The plunger of a small push solenoid needs a shoulder at its top, so that a spring can lift it when the coil is off. The plunger is 7 mm across and stands 11 mm out of the solenoid's frame at rest, then moves 3.5 mm down into it. The coil spring round it is 8 mm across, 12 mm long when free, and rests on the frame; it should be pressed to about 6.5 mm at rest. Its force never passes about 0.5 N. The same path, from spring to plunger, grounds a touch-screen tip, so it must conduct. A bracket's flat face stands 9 mm from the plunger's axis on one side. The part must come off for service. It lives indoors, and one is needed a year.

The part has to conduct, which rules out a print, so I turn it from aluminium. It sits flush with the plunger's top and is 7 mm high. That leaves 4 mm above the frame, and after the 3.5 mm stroke 0.5 mm remains, so it never strikes.

The spring would have only those 4 mm at rest, so a seat 8.6 mm across and 2.5 mm deep is bored into the underside. This gives it 6.5 mm and also centres it.

An outside diameter of 13 mm keeps 2.5 mm from the bracket and leaves 3 mm of wall for an M2 set screw. The screw sits 4.7 mm up, between the seat and the top face, and lets the collar come off with a hexagon key.

The part in CadQuery (millimetres):

```python
"""Plunger collar."""

import cadquery as cq

PLUNGER_D = 7
COLLAR_D = 13
COLLAR_H = 7
COLLAR_SCREW = 2
COLLAR_SCREW_Z = 4.7
SPRING_SEAT_D, SPRING_SEAT_H = 8.6, 2.5

collar = (
    cq.Workplane("XY")
    .circle(COLLAR_D / 2)
    .circle(PLUNGER_D / 2)
    .extrude(COLLAR_H)
)
spring_seat = cq.Workplane("XY").circle(SPRING_SEAT_D / 2).extrude(SPRING_SEAT_H)
screw_hole = (
    cq.Workplane("YZ", origin=(0, 0, COLLAR_SCREW_Z))
    .circle(COLLAR_SCREW / 2)
    .extrude(COLLAR_D)
)

result = collar.cut(spring_seat).cut(screw_hole)
```
